- Closes the open front of a robot's cast shoulder, through which fitters draw in and clamp the cables. 150 a year.
- Datum: the shoulder's roll axis, square to the plate; y to the side, z up.
- The housing's face runs from y = −52 to 114. Its top is an arch of 215 radius that peaks at z = 82, with 12 mm corners.
- Left of y = 3 it ends near z = −70. Right of that a neck goes down to z = −143; the inner corner between them has a 28 mm radius.
- A rim about 10 wide runs round the opening and may be threaded anywhere. The neck's lower end has no rim, as it opens into a motor cover.
- A bought push-in plug sits in the lid at y = 87, z = 23. It needs a 13 mm hole in sheet of 0.8 to 3.2, and its head is 16.5 across.
- Indoors; no load but handling, and it must come off for service.

The face is flat and nothing presses on the lid, so 2 mm of 5052 sheet is enough. The laser cuts the whole outline and every hole in one go, without a tool; then the plate is tumbled and painted to match the castings.

Its edge follows the housing's. Sixteen M3 button screws stand about 4.5 in from the edge, near the middle of the rim, mostly 37 to 40 apart. That keeps the sheet flat on the rim, and all of them come out with one key.

Along the neck's lower edge there is nothing to screw to. The plate spans that gap between its two corner screws, 102 apart, which a lid without load can do.

There is also a 13 mm hole at y = 87, z = 23, closed by a push-in plug.

The part in CadQuery (millimetres):

```python
"""Shoulder plate, drawn flat: x here is the brief's y, and y here is its z. The face at z = 0 lies on the housing."""

import math
import cadquery as cq

CLEAR = {3: 3.4, 4: 4.5, 5: 5.5}
SH_NEAR = -52
SH_FAR = 114
SH_TOP, SH_ARCH, SH_CORNER, SH_UNDER, SH_BOTTOM = 82, 215, 12, -69, -143
SH_MID = (SH_NEAR + SH_FAR) / 2
NECK_Y = 3
NECK_R = 28
SH_DRAFT = 0.03
PLATE_T = 2
PLATE_EDGE = 4.5
SH_SCREW_Z, SH_SCREW_PITCH, SH_SCREW_ARCH = 55, 39.5, 37
SH_PLUG = (87, 23, 13)


def shoulder_section():
    """Upright sides under a flat arch, stepped in to the neck below."""
    spring = SH_TOP - SH_ARCH + math.sqrt(SH_ARCH ** 2 - (SH_FAR - SH_NEAR) ** 2 / 4)
    neck_top = SH_UNDER - SH_DRAFT * (NECK_Y - SH_NEAR)
    return (
        cq.Workplane("XY")
        .moveTo(SH_NEAR, spring)
        .lineTo(SH_NEAR, SH_UNDER)
        .lineTo(NECK_Y, neck_top)
        .lineTo(NECK_Y, SH_BOTTOM)
        .lineTo(SH_FAR, SH_BOTTOM)
        .lineTo(SH_FAR, spring)
        .threePointArc((SH_MID, SH_TOP), (SH_NEAR, spring))
        .close()
        .extrude(PLATE_T)
        .edges(cq.selectors.NearestToPointSelector((NECK_Y, neck_top, PLATE_T / 2)))
        .fillet(NECK_R)
        .edges("|Z")
        .edges(">Y")
        .fillet(SH_CORNER)
    )


def shoulder_screws():
    near, far, neck, r = SH_NEAR + PLATE_EDGE, SH_FAR - PLATE_EDGE, NECK_Y + PLATE_EDGE, SH_ARCH - PLATE_EDGE
    rows = [SH_SCREW_Z - k * SH_SCREW_PITCH for k in range(5)] + [SH_BOTTOM + PLATE_EDGE]
    return ([(far, z) for z in rows] + [(near, z) for z in rows[:4]] + [(neck, z) for z in rows[4:]] + [(NECK_Y - NECK_R + 5, SH_UNDER + 3)]
            + [(SH_MID + k * SH_SCREW_ARCH, SH_TOP - SH_ARCH + math.sqrt(r ** 2 - (k * SH_SCREW_ARCH) ** 2)) for k in (-1, 0, 1)])


plate = (
    shoulder_section()
    .faces(">Z")
    .workplane(origin=(0, 0, PLATE_T))
    .pushPoints(shoulder_screws())
    .hole(CLEAR[3])
    .pushPoints([SH_PLUG[:2]])
    .hole(SH_PLUG[2])
)

result = plate
```
